This part permanently closes the recess over the six valves in a battery's ABS lid, keeps the valves' porous discs in place and leads their gas outside.

Datum: lid's centre, front negative. The recess is 2.8 mm deep. It reaches x = ±77.65 from y = -37.65 to 13.15, then x = ±66.15 back to y = 25.65, corners rounded about 1.6 mm. At x = ±66 it has openings 15.3 mm wide through the deck's front edge at y = -39. A 1.1 mm ledge round the floor takes the joint.

The discs are 14 mm across, at y = 5 and x = ±13.1, ±39.3 and ±65.5, with their tops 0.5 mm below the recess floor. A label covers x = ±75.5 from y = -33 to 3; gas must come out clear of it. The top must end flush, under a 300 N clamp shared with the lid. Yearly need: 200,000.

I make the plate in ABS, like the lid, so that the two can be welded ultrasonically round the ledge. Injection moulding gives the outline and the gas duct in one shot.

With a flat underside the plate would weld patchily and could leak or come loose. So the underside has a pointed ridge 0.3 mm high and 0.6 mm wide at its foot, which melts to make the joint. Its middle is 0.5 mm in from the plate's edge, so the foot stays on the ledge even if the plate lies 0.15 mm to one side. The ridge runs straight past the tabs and is broken only at the two notches. The program draws the plate as moulded, before the ridge melts into the ledge and the gap round the plate.

Without the ridge the plate is 2.8 mm thick, which brings it flush once it is welded. It has 0.15 mm of play all round, so it drops in without forcing. Two tabs, 15 mm wide, fill the openings in the front edge.

All six discs lie on one line, so one straight duct in the underside serves them. It is 2 mm wide and 1 mm deep, formed by a rib on the mould's core, and leaves 1.8 mm of plate above it. At each end it meets a notch 3 mm wide and 1.5 mm deep in the plate's edge. The notches start 0.5 mm beyond the label's ends, so the label cannot cover them, and with two of them one blocked notch does not trap the gas.

CAD program (FreeCAD, mm):

```python
"""Top plate."""

import FreeCAD as App
import Part
from FreeCAD import Vector

PLAY = 0.15  # a side
DECK_FRONT = -39
COVER_X, COVER_FRONT, COVER_STEP, COVER_NECK_X, COVER_REAR, COVER_R = 77.5, -37.5, 13, 66, 25.5, 1.5
VENT_Y, VENT_W, VENT_DEPTH = 5, 3, 1.5
COVER_T, DUCT_W, DUCT_H = 2.8, 2, 1
RIDGE_H, RIDGE_IN = 0.3, 0.5  # right-angled, so twice as wide as high
TERMINAL_X = 66
TONGUE_W = 15


def both_sides(points):
    """An outline from its right half."""
    return points + [(-x, y) for x, y in reversed(points)]


def cover():
    points = [Vector(x, y, 0) for x, y in both_sides([(COVER_X, COVER_FRONT), (COVER_X, COVER_STEP),
                                                      (COVER_NECK_X, COVER_STEP), (COVER_NECK_X, COVER_REAR)])]
    outline = Part.Face(Part.makePolygon(points + points[:1]))
    solid = outline.extrude(Vector(0, 0, COVER_T))
    upright = [e for e in solid.Edges if e.BoundBox.ZLength > COVER_T / 2]
    return solid.makeFillet(COVER_R, upright)


def ridge():
    """Melts in the ultrasonic weld; its slopes are chamfers of the cover's edge, and its root lies inside the plate."""
    outer, inner = cover(), cover()
    outer = outer.makeChamfer(RIDGE_IN + RIDGE_H, [e for e in outer.Edges if e.BoundBox.ZMax < COVER_T / 2])
    inner = inner.makeChamfer(RIDGE_IN + RIDGE_H, [e for e in inner.Edges if e.BoundBox.ZMin > COVER_T / 2])
    outer.translate(Vector(0, 0, -2 * RIDGE_H))
    inner.translate(Vector(0, 0, -COVER_T))
    return outer.cut(inner)


tab = COVER_FRONT - DECK_FRONT - PLAY
tongues = [Part.makeBox(TONGUE_W, 2 * tab, COVER_T, Vector(x - TONGUE_W / 2, COVER_FRONT - tab, 0))
           for x in (-TERMINAL_X, TERMINAL_X)]
plate = cover().multiFuse(tongues + [ridge()]).removeSplitter()

# The notches break the ridge too
notches = [Part.makeBox(2 * VENT_DEPTH, VENT_W, 2 * COVER_T, Vector(x - VENT_DEPTH, VENT_Y - VENT_W / 2, -COVER_T))
           for x in (-COVER_X, COVER_X)]
for notch in notches:
    plate = plate.cut(notch)

# A duct leads the gas from the flame arrestors to both notches
duct = Part.makeBox(2 * COVER_X, DUCT_W, DUCT_H, Vector(-COVER_X, VENT_Y - DUCT_W / 2, 0))
plate = plate.cut(duct)

result = plate.removeSplitter()
Part.show(result)
```
